The moving handle of one-hand snips needs a covering for the palm. Datum: jaw bolt's axis, x right, y to the tips.

- Steel shank: 3.42 mm thick. Outer edge through (−15.4, −54), (−17.9, −63), (−19.8, −71), (−21.5, −87), (−18.1, −119), (−17.2, −153.5); inner edge through (−12.6, −79), (−13.6, −90), (−11.4, −128), (−13, −153.5). Towards the joint the inner edge widens into a lug, through (−8.3, −73.5) and (−6.5, −68.4), then runs by (−4.9, −63.3) to a heel at (−0.6, −63.3).
- Spring's eye: 6.6 mm across, on the back of the shank at (−11.6, −69.7). It must turn freely, and its leg runs off towards (0, −93.5).
- Spring coil: 6 mm radius about (0, −93.5).
- Latch: moves in front of the line (−4, −60.9) to (−19, −52.3).
- Squeeze up to 250 N round y = −119.
- The hand must not slide forward to the joint.
- Sweat and oil; must not creep off.
- 40,000 a year.

A comfortable cover that cannot creep off points to soft PVC moulded straight over the finished shank and keyed through it. It needs no glue and follows the steel's curves.

PVC does not bond to bare steel, and the shank narrows from about 8 mm at y = −87 to 4.2 mm at the tail, so on a plain shank only friction and shrinkage hold the grip. Once oil gets in it can creep back, and after 0.7 mm the edge of its slot rubs on the spring's eye. The PVC therefore fills a 4 mm hole through the shank at (−16.9, −100), and this plug ties the grip's two flats together. To creep off, the grip must shear the plug at both faces of the steel, 25 mm² in all; at a cautious 5 MPa for soft PVC that takes about 125 N.

The hole is asked of the shank's designer. It leaves about 1.6 mm of steel on the outer side and 1.9 mm on the inner. The 250 N squeeze, 19 mm further back, stresses the steel there to about 175 MPa in bending, which even mild steel bears.

The wall is 2.2 mm at the edges and 2.3 mm on the flats, which makes the grip 8 mm thick; over the steel's corners it thins to about 1.6 mm. On the inner side the wall runs out between y = −79 and about −75; from there to the collar the lug's edge is bare and stands up to about 0.5 mm proud, facing the other handle. Its long edges are rounded at 3.7 mm, so the section is almost a full round and the 250 N squeeze meets no corner.

At the front, a collar 10.2 mm deep and 2.2 mm thick stops the hand before the joint. Its face is slanted, to lie just behind the latch's path.

The spring's eye sits on bare steel, so the back of the grip is cut away there by a slot 12.5 × 8.5 mm. The slot is turned 30° towards the leg and leaves the eye room to swing. The inner side stays about 5 mm clear of the coil.

The part in CadQuery (millimetres):

```python
"""Left grip."""

import math
import cadquery as cq

PLATE = 3.42  # 10 gauge cold-rolled strip
GRIP_OUTER = [(17.6, -54), (20.1, -63), (22, -71), (23.7, -87), (22.7, -100), (20.3, -119), (19.5, -137), (19.4, -153.5)]
GRIP_INNER = [(10.8, -153.5), (9.3, -140), (9.2, -128), (10.2, -111), (11.4, -90), (10.4, -79)]
LEFT_NECK, LEFT_MOUTH = [(7.5, -70), (4.4, -60)], [(4.1, -61.2), (18.8, -52.7)]
COLLAR_THICK, COLLAR_WIDE, COLLAR_R = 2.2, 10.2, 0.9
GRIP_WALL, GRIP_THICK, GRIP_R = 2.2, 8, 3.7
LEG_NOTCH_AT, LEG_NOTCH = (-9.6, -70.9), (12.5, 8.5, -30)  # room for the spring's eye in the back of the left grip
KEY_AT, KEY_D = (-16.9, -100), 4  # a hole through the shank, which the PVC fills
NECK = [(11.2, -39.7), (12.3, -44.5)]
LUG = [(8.3, -73.5), (6.5, -68.4)]  # carries the spring's eye
HEEL = [(-0.6, -63.3), (-0.6, -55)]  # the face on which the handles shut
HEEL_ROOT_X = -4.9


def flip(points):
    return [(-x, y) for x, y in points]


def handle(outer, inner, end_tangent, head, thick):
    """A slab centred on XY: down the outer curve, round the end, up the inner curve, closed by the corners of head."""
    path = (
        cq.Workplane("XY", origin=(0, 0, -thick / 2))
        .spline(outer)
        .tangentArcPoint(inner[0], relative=False)
    )
    tangents = [path.val().tangentAt(1), end_tangent]
    path = path.spline(inner[1:], tangents=tangents, includeCurrent=True)
    for x, y in head:
        path = path.lineTo(x, y)
    return path.close().extrude(thick)


def shank():
    """The shank, one wall inside its grip, with the lever's heel and the hole that keys the grip."""
    outer = flip(NECK + [(x - GRIP_WALL, y) for x, y in GRIP_OUTER])
    inner = flip([(x + GRIP_WALL, y) for x, y in GRIP_INNER] + LUG[:1])
    head = [*flip(LUG[1:]), (HEEL_ROOT_X, HEEL[0][1]), *HEEL]
    key_hole = cq.Workplane("XY", origin=(*KEY_AT, -PLATE)).circle(KEY_D / 2).extrude(2 * PLATE)
    return handle(outer, inner, (0.7, 1), head, PLATE).cut(key_hole)


def mouth_plane(mouth):
    """On the collar's face, with z pointing into the grip."""
    (ax, ay), (bx, by) = flip(mouth)
    return cq.Plane(
        origin=((ax + bx) / 2, (ay + by) / 2, 0),
        xDir=(bx - ax, by - ay, 0),
        normal=(ay - by, bx - ax, 0),
    )


def grip_body(neck, mouth):
    face = mouth_plane(mouth)
    width = math.dist(*mouth)
    body = (
        handle(flip(GRIP_OUTER), flip(GRIP_INNER + neck), (0.2, 1), [], GRIP_THICK)
        .faces("|Z")
        .edges("not %LINE")
        .fillet(GRIP_R)
    )
    # trim the neck at the middle of the collar
    trim = (
        cq.Workplane(face)
        .workplane(offset=COLLAR_THICK / 2)
        .rect(2 * width, 2 * GRIP_THICK)
        .extrude(-GRIP_THICK)
    )
    collar = (
        cq.Workplane(face)
        .slot2D(width, COLLAR_WIDE)
        .extrude(COLLAR_THICK)
        .faces(cq.selectors.ParallelDirSelector(face.zDir))
        .edges()
        .fillet(COLLAR_R)
    )
    return body.cut(trim).union(collar)


leg_notch = (
    cq.Workplane("XY", origin=(*LEG_NOTCH_AT, -PLATE / 2))
    .slot2D(*LEG_NOTCH)
    .extrude(-GRIP_THICK)
)

result = grip_body(LEFT_NECK, LEFT_MOUTH).cut(shank()).cut(leg_notch)
```
